The back of an exercise glove is pushed toward the wrist whenever its actuators close the four fingers, with up to 12.6 N from each. Two straps hold it forward, and this one, beside the index finger, takes half, up to 25 N. It starts at the front edge of the hand wrap, 36 mm behind the web between index and middle finger, passes through that web, goes round the hand, which is about 30 mm thick there, and returns along the palm to the wrist's closing tab, whose loop pile lies 104 to 128 mm behind the web, between two bindings. A carer fastens it with one hand by a 20 x 10 mm hook patch, it must not hold the two fingers apart or chafe damp skin, and we need 30,000 a year.

Two places set the shape: the web wants a narrow strap, and the wrist wants a broad one. The first 82 mm, through the web and round into the palm, is 7 mm wide. It then widens evenly to 18 mm over the next 66 mm and ends in a round tab, which takes the 10 mm wide hook patch with 4 mm to spare at each side and gives the fingers something to pull.

The blank is 198 mm long, so the patch's centre lands about 110 mm behind the web. Its front 4 mm then lies on the tab's binding, and tightening the strap by 4 to 8 mm brings all of it onto the pile. I cut it from 1.5 mm jersey-faced neoprene on a steel-rule die and heat set it over a form, with its tightest bend, 2 mm inside, at the web. At the narrow part the pull gives 25 / (7 x 1.5) = 2.4 MPa, mostly in the jersey. How far it stretches there has to be tested. So has the grip of the hook patch: all on the pile, it gets up to 25 / (20 x 10) = 0.125 MPa in shear, less what friction round the web takes, and hook and loop holds only about 0.1 MPa. If it slips, the patch must be 14 mm wide, which brings this down to 0.09 MPa.

The model, in FreeCAD:

```python
"""Index strap, bent as worn. The origin is the middle of its sewn end, on the skin side; X runs forward to the web, 36.5 mm on, and Z out of the back of the hand."""

import FreeCAD as App
import Part
from FreeCAD import Vector

CLOTH = 1.5
STRAP_W, STRAP_ROOT_W = 18, 7
STRAP_PATH = [(2, -90), (17.5, 0), (16, -81), (66, 0), (40, -9), (44, 0)]
STRAP_ROOTS = {"index": ((-16, 1.7, 239.5), 5, 0, 36.5), "ring": ((37.3, 5.6, 245.5), -15, 2.8, 19)}


def cornered(points):
    """A face through 3D points."""
    return Part.Face(Part.makePolygon([*points, points[0]]))


def path_frames(path):
    """The frame of the underside at the start of each flat and roll, and at the end; rolls turn down."""
    frames = [App.Placement()]
    for run, turn in path:
        if turn:
            step = App.Placement(Vector(0, 0, 0), App.Rotation(Vector(0, 1, 0), -turn), Vector(0, 0, -run))
        else:
            step = App.Placement(Vector(run, 0, 0), App.Rotation())
        frames.append(frames[-1] * step)
    return frames


def round_ended(start, end, width):
    r = width / 2
    a, b = Vector(start, -r, 0), Vector(end - r, -r, 0)
    c, d = Vector(end - r, r, 0), Vector(start, r, 0)
    return Part.Face(Part.Wire([
        Part.LineSegment(a, b).toShape(),
        Part.Arc(b, Vector(end, 0, 0), c).toShape(),
        Part.LineSegment(c, d).toShape(),
        Part.LineSegment(d, a).toShape(),
    ]))


def strap_path(digit):
    return [(STRAP_ROOTS[digit][-1], 0), *STRAP_PATH]


digit = "index"
path = strap_path(digit)
thickness = CLOTH

# Width where each flat and roll begins, and at the end; the flat before the last roll widens
widths = [STRAP_ROOT_W] * (len(path) - 2) + [STRAP_W] * 3

parts = []
for i, ((run, turn), frame) in enumerate(zip(path, path_frames(path))):
    a, b = widths[i] / 2, widths[i + 1] / 2
    if turn:
        across = cornered([Vector(0, -a, 0), Vector(0, a, 0), Vector(0, a, thickness), Vector(0, -a, thickness)])
        piece = across.revolve(Vector(0, 0, -run), Vector(0, 1, 0), -turn)
    else:
        if i == len(path) - 1:
            strip = round_ended(0, run, STRAP_W)
        else:
            strip = cornered([Vector(0, -a, 0), Vector(run, -b, 0), Vector(run, b, 0), Vector(0, a, 0)])
        piece = strip.extrude(Vector(0, 0, thickness))
    parts.append(piece.transformed(frame.toMatrix()))

result = parts[0].multiFuse(parts[1:]).removeSplitter()
Part.show(result)
```
